A ceiling carriage is driven along its rail by a rack and pinion. The gearmotor hangs beyond the carriage's end; this part holds it there.

Datum: the pinion's axis, with z = 0 on the carriage's top face, x toward the rail and y away from the carriage.
- The carriage ends at y = −65. It offers M10 threads at (20, −185), (20, −85), (−77, −78) and (−157, −78).
- Gearbox: 100 mm square, its output face at z = 0, with a 40 mm spigot 5 high. Four M8 screws on a 76 mm square come up through it from below.
- The pinion, 60 mm at its pitch circle, is centred at z = 37.5. Peak force is 1,500 N along the rail and 550 N away from it.
- Gearmotor mass 5.4 kg.
- The rail's face is at x = 56; a cover closes the space at y = 70.
- The pinion must be adjustable to the rack.
- 150 a year, indoors.

Everything this part touches lies on one plane, so a flat plate is enough: S235, laser cut, drilled in a jig and zinc plated.

The pinion force acts 33 mm above the plate's middle and bends it where it leaves the carriage: 1,500 N × 0.0327 m = 49 N m, plus 3 N m from the gearmotor's weight. The plate is 227 wide there, but the gearbox is only 100 wide and sits at one end, 15 mm from the carriage, so about 115 of the width carries the load. At 9.53 thick that gives 30 MPa, and S235 yields at 235. The thickness also gives the M8 screws 9 mm of thread, so no nuts are needed beside the turning pinion.

The outline follows the two rows of carriage screws, with the corner between them filled by a slanted edge. It stops 6 mm short of the rail. The M10 holes are 11 mm, so the fitter can shift the plate by half a millimetre to set the teeth. The spigot has 0.2 of play all round.

The part in FreeCAD (millimetres):

```python
"""Travel plate, drawn in the carriage's own x and y: the pinion's axis stands at (716.8, 785). Z 0 is the carriage's top face."""

import FreeCAD as App
import Part
from FreeCAD import Vector

THREE_EIGHTHS = 9.53
GEAR_CASE = 100
GEAR_RIM = 12
SPIGOT = 40
RACK_PINION, RACK_THICK = 60, 26.2
RAIL_GAP = 23
CARRIAGE_HALF = 750
TRAVEL_AT = 785


def four(x, y, at=(0, 0)):
    return [(at[0] + a, at[1] + b) for a in (-x, x) for b in (-y, y)]


def drum(across, z0, z1, at=(0, 0)):
    return Part.makeCylinder(across / 2, z1 - z0, Vector(at[0], at[1], z0))


TRAVEL_GEARBOX = (CARRIAGE_HALF + RAIL_GAP - RACK_THICK - RACK_PINION / 2, TRAVEL_AT)
TRAVEL_PLATE_SCREWS = [(737, 600), (737, 700), (640, 707), (560, 707)]  # M10, clearance 11
IDLER_PLATE_SCREWS = four(GEAR_CASE / 2 - GEAR_RIM, GEAR_CASE / 2 - GEAR_RIM, TRAVEL_GEARBOX)  # M8, tapped through

corners = [(540, 690), (700, 580), (CARRIAGE_HALF + 17, 580), (CARRIAGE_HALF + 17, TRAVEL_AT + 52), (650, TRAVEL_AT + 52), (540, 725)]
outline = Part.makePolygon([Vector(x, y, 0) for x, y in corners + corners[:1]])
plate = Part.Face(outline).extrude(Vector(0, 0, THREE_EIGHTHS))
upright = [e for e in plate.Edges if e.BoundBox.ZLength > THREE_EIGHTHS / 2]
plate = plate.makeFillet(10, upright)

holes = [drum(SPIGOT + 0.4, -1, THREE_EIGHTHS + 1, TRAVEL_GEARBOX)]
holes += [drum(11, -1, THREE_EIGHTHS + 1, spot) for spot in TRAVEL_PLATE_SCREWS]
holes += [drum(8, -1, THREE_EIGHTHS + 1, spot) for spot in IDLER_PLATE_SCREWS]
plate = plate.cut(Part.makeCompound(holes))

result = plate
Part.show(result)
```
